- Lower half of the removable battery pack on a prosthetic forearm; its wearer changes it with one hand.
- Datum: the pack's underside, at its toe end, on the centre line.
- Well in the forearm: 70.5 × 32.5 mm. The pack hooks in at the toe end and swings down through 18 degrees about a line 16 mm above the underside.
- Inside: a cell block, 50 × 27 × 12 mm, and a contact block, 5 × 12 × 2 mm, whose pads must face down, centred 5 mm from the toe end.
- A lid closes it 10.5 mm above the underside and takes the upper part of the cells.
- A spring pushes up on the underside with 6 N, 22 mm from the toe end.
- Sweat, rain and daily handling. Twenty packs a year.

Twenty a year don't pay for a mould, so the case is sintered in nylon, and painted. The outside is 70 × 32 mm, which leaves 0.25 mm all round in the well. Walls and floor are 1.3 mm, enough for the spring's 6 N, and leave 29.4 mm inside for the 27 mm cells.

The swing shapes the far end. A square end would strike the well, because its lower corner lies 72 mm from the pivot line. I round that end to 69.95 mm about the pivot. This takes nearly 2 mm off at the bottom, so the wall there starts at 3.4 mm and still keeps about 1.5.

A slot of 5.2 × 12.2 mm through the floor lets the contact block sit flush with the underside. The slot has no shoulder and leaves a gap of 0.1 mm round the block, open to the cells. So I have the block glued in all round with thick epoxy, to hold it and to keep sweat and rain out. The block stands 0.7 mm above the floor inside, which gives the glue a corner to lie in; tape across the underside keeps the block flush and its pads clean until the glue has set. Once the cells are in, the lid's seam is glued all round too. Slot and rim are masked before painting, so that the glue grips the nylon. A glued pack can't be opened again, so worn cells mean a new pack. The bottom edges have a 0.5 mm chamfer, except at the far end, where the rounding cuts it away.

The model, in CadQuery:

```python
"""Battery case, in its place in the forearm: the datum, at the toe end's underside, is at X -190, Y 0, Z 0.5. X runs toward the far end, where the latch is, and Z up."""

import cadquery as cq

BEZEL_HALF = 19
PACK_X, PACK_HALF, PACK_FLOOR, PACK_SEAM, PACK_WALL = (-190, -120), 16, 0.5, 11, 1.3
TOE_Z = 16.5
CONTACT_X = -185
CONTACT_SIZE = (5, 12)


def plan(x, half, radius, z, height):
    """A block on a rounded rectangle between the limits x, from height z up."""
    return (
        cq.Workplane("XY", origin=(sum(x) / 2, 0, z))
        .rect(x[1] - x[0], 2 * half)
        .extrude(height)
        .edges("|Z")
        .fillet(radius)
    )


def pack_room(z):
    return plan((PACK_X[0] + PACK_WALL, PACK_X[1] - 3.4), PACK_HALF - PACK_WALL, 0.5, z, 30)


def round_latch_end():
    """The circle on which the pack swings, to which the latch end is trimmed."""
    return (
        cq.Workplane("XZ", origin=(PACK_X[0], 0, TOE_Z))
        .circle(PACK_X[1] - PACK_X[0] - 0.05)
        .extrude(BEZEL_HALF, both=True)
    )


# the contact block is glued in here, all round
contact_opening = (
    cq.Workplane("XY", origin=(CONTACT_X, 0, PACK_FLOOR))
    .rect(CONTACT_SIZE[0] + 0.2, CONTACT_SIZE[1] + 0.2)
    .extrude(PACK_WALL)
)

case = (
    plan(PACK_X, PACK_HALF, 1.5, PACK_FLOOR, PACK_SEAM - PACK_FLOOR)
    .faces("<Z")
    .edges()
    .chamfer(0.5)
    .cut(pack_room(PACK_FLOOR + PACK_WALL))
    .intersect(round_latch_end())
    .cut(contact_opening)
)

result = case
```
